The coach drops a 210 mm ball through this rim into an open basket. We make 300 baskets a year.

The rim's two ends are welded to the front faces of flat steel straps, each 24 mm wide, with inner edges 440 mm apart. Two ribs of 6 mm rod run down the inside of the basket, 65 mm to each side of the middle, and tie the rim to three more hoops below. Their top ends stand 316 mm out from the straps' faces and 46 mm above the rim's own ends, and the rim is welded to them there.

People lean on the front of the rim with 50 N, straight down. They also grab it to aim the machine, so it should be smooth all round.

Round rod has no edges to hurt a hand, and it matches the ribs, so I take 6 mm S235. Between the ribs, 130 mm apart, 50 N gives 50 × 130 / 4 on a 21 mm³ section, or 77 MPa. The rod could not carry the load alone: where its sides begin, the stress would be about 330 MPa. It relies on the ribs and the hoops below, so those welds matter.

The shape follows the ball. From each strap the rod runs inward for 34 mm, turns outward through 88° at 60 mm radius, goes straight for 156 mm, and closes in a 130 mm radius round the front. The narrowest place between the sides is about 254 mm, which leaves a ball 22 mm on each side. The front lies 339 mm out from the ends, just outside the ribs.

All bends lie in one plane, so the hoop can be checked on a flat table. The rise toward the front comes from tilting it in the welding jig. It is powder-coated after welding.

The model, in CadQuery:

```python
"""Top hoop."""

from math import cos, radians, sin
import cadquery as cq

ROD_D, HOOP_X = 6, 229
ANGLE = radians(88)
FOOT_R, FLANK, TOP_R = 60, 156, 130

# the flank's two ends, and the crown of the hoop
top_x = TOP_R * sin(ANGLE)
low_x = top_x + FLANK * cos(ANGLE)
low_y = FOOT_R * (1 - cos(ANGLE))
top_y = low_y + FLANK * sin(ANGLE)
crown_y = top_y + TOP_R * (1 - cos(ANGLE))
width = low_x + FOOT_R * sin(ANGLE)

# The whole way of a hoop, from its left end to its right.
path = (
    cq.Workplane("XY")
    .moveTo(-HOOP_X, 0)
    .lineTo(-width, 0)
    .tangentArcPoint((-low_x, low_y), relative=False)
    .lineTo(-top_x, top_y)
    .threePointArc((0, crown_y), (top_x, top_y))
    .lineTo(low_x, low_y)
    .tangentArcPoint((width, 0), relative=False)
    .lineTo(HOOP_X, 0)
    .wire()
)

result = cq.Workplane("YZ", origin=(-HOOP_X, 0, 0)).circle(ROD_D / 2).sweep(path)
```
